- Upright shaft that joins a mower blade, its built-in motor and a safety brake, at 3,000 rpm.
- Heights are from the top of the mowing deck.
- Brake rotor: 15 mm bore with a 5 mm key, from 122 to 142 mm.
- Upper ball bearing: 20 mm bore, from 95 to 109 mm.
- Motor rotor: 30 mm bore, bonded on, from 27 to 67 mm.
- Lower ball bearing: 25 mm bore, from −20 to −5 mm.
- Below it a 3 mm spacer ring, then the blade holder: 25 mm bore with an 8 × 20 mm key, from −23 to −66 mm.
- One M10 bolt from below clamps blade, holder, spacer and lower bearing together.
- Torque: 10 N m peak from the motor, 4 N m from the brake.
- Everything is fitted from the ends.
- 40 a year.

Fitting from the ends means that the diameters must fall away from one thickest place. That is a 34 mm collar at 20 to 27 mm, on which the motor rotor stands. Above it the shaft steps down through 30, 26, 20 and 15 mm. Below it come a 31 mm shoulder and the 25 mm seat.

The clamping force runs up from the bolt through holder and spacer into the bearing's inner ring, and ends at that 31 mm shoulder. The shaft stops at −62 mm, 4 mm inside the holder, so the bolt clamps the stack and never bottoms on the shaft.

I turn it from C45. Torque stress is only a few MPa, so stiffness and firm bearing seats decide the sizes. The seats are ground to k5. The M10 thread is 24 mm deep, and beside it the blade's keyseat still leaves 3.5 mm of steel.

CAD program (CadQuery, mm):

```python
"""Spindle shaft."""

import cadquery as cq

UP = (0, 0, 1)
AFT = (1, 0, 0)
KEYSEAT_R = 8.5
CAP_TOP = 120
BRAKE_KEY = (5, 5, 14)
BRAKE_KEY_Z = CAP_TOP + 12
BRAKE_KEYSEAT_R = 4.5
SHAFT_TOP = CAP_TOP + 22
LOW_BEARING_Z = -20
TOP_BEARING_Z = 95
STACK_Z = (27, 67)
SPINDLE_SHAFT = [(0, -62), (12.505, -62, -1), (12.505, LOW_BEARING_Z + 15), (15.5, LOW_BEARING_Z + 15, -0.3), (15.5, 20), (17, 20, -0.3), (17, STACK_Z[0], -0.3), (15, STACK_Z[0]), (15, 72, -1), (13, 72), (13, TOP_BEARING_Z, -0.3), (10.005, TOP_BEARING_Z), (10.005, TOP_BEARING_Z + 14, -1), (7.49, TOP_BEARING_Z + 14), (7.49, SHAFT_TOP, -1), (0, SHAFT_TOP)]  # bearing seats k5
BLADE_KEY = (8, 7, 20)
BLADE_KEY_Z = -49


def section(points):
    """The half section (radius, z) of a round piece. A negative third number chamfers that corner."""
    corners = [p[:2] for p in points]
    sketch = cq.Sketch().polygon(corners + corners[:1])
    for x, y, size in (p for p in points if len(p) > 2):
        corner = cq.selectors.NearestToPointSelector((x, y, 0))
        sketch = sketch.vertices(corner).chamfer(-size).reset()
    return sketch


def keyseat(key, z, floor=KEYSEAT_R):
    """The cutter for the seat of a round-ended key, from the bottom of the seat outwards."""
    plane = cq.Plane(origin=(floor, 0, z), xDir=UP, normal=AFT)
    return cq.Workplane(plane).slot2D(key[2], key[0]).extrude(10)


shaft_end = cq.Workplane("XY", origin=(0, 0, SPINDLE_SHAFT[0][1]))

result = (
    cq.Workplane("XZ")
    .placeSketch(section(SPINDLE_SHAFT))
    .revolve(360, (0, 0, 0), (0, 1, 0))
    .cut(keyseat(BLADE_KEY, BLADE_KEY_Z))
    .cut(keyseat(BRAKE_KEY, BRAKE_KEY_Z, BRAKE_KEYSEAT_R))
    .cut(shaft_end.circle(5).extrude(24))
    .cut(shaft_end.circle(4.25).extrude(30))
)
```
